A small stick swings ±18° between the two cheeks of a plastic guide, and this piece is its pivot.
- Guide: Ø7.5 bar with a slot 2.03 mm wide through its middle. A Ø2.05 hole crosses both cheeks; one of them is tapped M2.5 × 0.45 right through.
- Stick: 2.00 mm thick, with an eye of Ø2.05. It must run on a smooth surface, with about 0.03 mm of play.
- Load: up to 18 N across the pivot, shared by both cheeks.
- It is fitted from one side, after the stick is in place, and must come out again with a hand tool.
- Neither end may stand out of the bar.
- Quantity: 10 a year, for dry indoor use.

Access from one side and no projecting head lead to a headless screw with a long plain pin. It is turned from brass bar, with pin and thread in one chucking so that they run true to each other.

The pin is Ø2.02, which gives 0.03 mm in the eye and in the far cheek. The M2.5 thread is 2.3 mm long and begins 1.2 mm from the middle. The slot's side is at 1.0 mm, so the stick touches only plain pin. At 7.0 mm overall, each end lies 0.25 mm inside the bar.

Shear is no issue: 18 N over two sections of 3.2 mm² is under 3 MPa. The screw carries no preload, so its drive can be small: a 1.3 mm hexagon socket, 1.2 mm deep, broached into a drilled hole. Without preload the swinging stick could turn the screw, so its thread is set with a weak thread lock that is safe on plastics; the key still frees it. A chamfer on the pin's tip helps it find the eye and the far cheek.

The model, in CadQuery:

```python
"""Pivot screw. Headless socket screw with a long plain pin, on which the stick swings"""

import math

import cadquery as cq

CLOSE_PLAY = 0.03  # of the pin in the stick's eye and in the far cheek
EYE_BORE = 2.05
PIVOT_THREAD = 2.5
PIVOT_HALF = 3.5
PIVOT_THREAD_LENGTH = 2.3
PIVOT_PIN_D = EYE_BORE - CLOSE_PLAY
PIVOT_KEY, PIVOT_KEY_DEPTH, PIVOT_DRILL, PIVOT_DRILL_DEPTH, PIVOT_CHAMFER = 1.3, 1.2, 1.25, 1.5, 0.3
LEAD_IN = 0.3


def turned(*corners):
    """Round piece about Z, from the (diameter, z) corners of its half section."""
    return (
        cq.Workplane("XZ")
        .polyline([(d / 2, z) for d, z in corners])
        .close()
        .revolve(360, (0, 0), (0, 1))
    )


shoulder, edge = PIVOT_HALF - PIVOT_THREAD_LENGTH, PIVOT_CHAMFER
screw = turned(
    (0, -PIVOT_HALF), (PIVOT_PIN_D - 2 * LEAD_IN, -PIVOT_HALF), (PIVOT_PIN_D, LEAD_IN - PIVOT_HALF), (PIVOT_PIN_D, shoulder),
    (PIVOT_THREAD, shoulder + edge), (PIVOT_THREAD, PIVOT_HALF - edge), (PIVOT_THREAD - 2 * edge, PIVOT_HALF), (0, PIVOT_HALF))
drill = cq.Workplane("XY", origin=(0, 0, PIVOT_HALF)).circle(PIVOT_DRILL / 2).extrude(-PIVOT_DRILL_DEPTH)
key = (
    cq.Workplane("XY", origin=(0, 0, PIVOT_HALF))
    .polygon(6, PIVOT_KEY / math.cos(math.pi / 6))
    .extrude(-PIVOT_KEY_DEPTH)
)

result = screw.cut(drill).cut(key)
```
